Each of the 24 slots in a small motor's stator needs insulation between the copper and the steel. That makes 480,000 pieces a year.

The slot is 55 mm long. From 28.5 mm off the motor's axis, where it is 3.9 mm wide, it widens outward to a round floor of 2.83 mm radius, 38.3 mm off the axis. It opens to the bore through a mouth 2 mm wide between the tooth tips. A separate piece will close the side towards the bore.

The slot holds 244 wires of 0.3 mm, which are drawn in along it and bent over at both ends of the core. Voltage to the steel is 230 V; the winding may reach 155 °C and is varnished afterwards. Every tenth of a millimetre of wall takes room from the copper.

At 155 °C, with wire dragged along it, the liner needs a tough, heat-proof sheet: aramid paper. It is cut as a strip and formed hot into a U, so it keeps the slot's shape before the wires arrive.

The wall is 0.25 mm. That takes half a millimetre from a slot only 3.9 mm wide at its narrow end, and I would not give it more.

The U follows the flanks and the round floor exactly and stops at 28.5 mm from the axis, leaving the bore side open for winding. It is 59 mm long, so it stands 2 mm out of the core at each end. Those cuffs keep the wires off the sharp stamped edges where they bend over.

The model, in build123d:

```python
"""Slot liner."""

from math import cos, pi, sin, tan
from build123d import *

STACK = 55
SLOTS = 24
SLOT_IN = 28.5
SLOT_CENTRE = 35.5
TOOTH = 3.6
LINER = 0.25
CUFF = 2
SLOT_R = SLOT_CENTRE * sin(pi / SLOTS) - TOOTH / 2


def slot_outline(inset, start):
    """A stator slot between parallel teeth, less inset at its sides and floor, from radius start outward."""
    half = lambda r: r * tan(pi / SLOTS) - (TOOTH / 2 + inset) / cos(pi / SLOTS)
    end = SLOT_CENTRE - (SLOT_R - inset) * sin(pi / SLOTS)
    with BuildSketch() as slot:
        with BuildLine():
            Polyline((end, half(end)), (start, half(start)), (start, -half(start)), (end, -half(end)))
            ThreePointArc((end, -half(end)), (SLOT_CENTRE + SLOT_R - inset, 0), (end, half(end)))
        make_face()
    return slot.sketch


with BuildPart() as liner:
    with BuildSketch():
        add(slot_outline(0, SLOT_IN))
        add(slot_outline(LINER, SLOT_IN), mode=Mode.SUBTRACT)
    extrude(amount=STACK / 2 + CUFF, both=True)

result = liner.part
```
